The rear of a robotic mower rolls on one trailing wheel, built from two of these pieces that meet on its middle plane.

- The axle is 8 mm thick and stands still, 37.5 mm above the ground.
- Each piece holds one bought plain bush at its outer end: 8 mm bore, 10 mm outside, 10 mm long including a flange 15 mm wide and 1 mm thick.
- The fork's legs are 62 mm apart inside. Its crown begins 6 mm ahead of the axle and 39.5 mm above it.
- The wheel carries 40 N on a slope and about 120 N in a bump.
- It swivels on the spot on soft turf, and must not cut into it.
- Wet grass, sand and mud get everywhere.
- 100,000 pieces a year, two to a mower.

When a wheel with square edges swivels, an edge digs into the turf. I make this one a ball of 37.5 mm radius, cut flat 29.5 mm from the middle. With the bushes' flanges it is 61 mm wide, so it has half a millimetre of play on each side, and it clears the fork's crown by about 2.5 mm.

PP is tough, sheds mud and welds well, so each half is a 3 mm shell, closed at its outer end and welded to its partner on the middle plane. Grass can't collect inside. A boss 15 mm thick runs from the end to the middle plane. It seats the bush in a 10 mm bore, 9.5 mm deep, and beyond that it clears the axle.

Each half has a 3.6 mm peg on one side of the axis and a socket on the other. Turned face to face, two pieces from the same mould locate each other.

CAD program (OpenSCAD, mm):

```openscad
// Caster shell. The origin is the wheel's centre, and z runs outward along the axle.

$fn = 180;
EPS = 0.01;

WALL = 3;  // the shell and its closed end
CORE_DRAFT = 0.6;  // bosses, pegs and bores
CASTER_RADIUS = 37.5;
CASTER_SIDE = 29.5;
CASTER_PIN = 8;
AXLE_BUSH_SEAT = [CASTER_PIN + 2, 9.5];  // diameter, depth

r = CASTER_RADIUS;
side = CASTER_SIDE;

// A round boss at x, narrowing from start to end by the draft.
module peg(x, start, end, diameter, draft = CORE_DRAFT) {
    height = abs(end - start);
    translate([x, 0, start])
        mirror([0, 0, end < start ? 1 : 0])
            cylinder(h = height, r1 = diameter / 2, r2 = diameter / 2 - height * tan(draft));
}

// The hollow dome with its flat closed end.
module dome() {
    rotate_extrude()
        difference() {
            intersection() {
                circle(r);
                square([r, side]);
            }
            intersection() {
                circle(r - WALL);
                translate([-r, -r]) square([2 * r, r + side - WALL]);
            }
        }
}

difference() {
    union() {
        dome();
        // the bosses end inside the closed end
        peg(0, 0, side - WALL / 2, 15, -CORE_DRAFT);
        // a peg and a socket locate the halves
        peg(17, -4, side - WALL / 2, 3.6, -CORE_DRAFT);
        peg(-17, 0, side - WALL / 2, 7.5, -CORE_DRAFT);
    }
    // bush seat and axle bore
    peg(0, side + EPS, side - AXLE_BUSH_SEAT[1], AXLE_BUSH_SEAT[0], 0);
    peg(0, side - AXLE_BUSH_SEAT[1] + EPS, -EPS, CASTER_PIN + 1, -CORE_DRAFT);
    // socket
    peg(-17, -EPS, side - WALL - 0.5, 3.85);
}
```
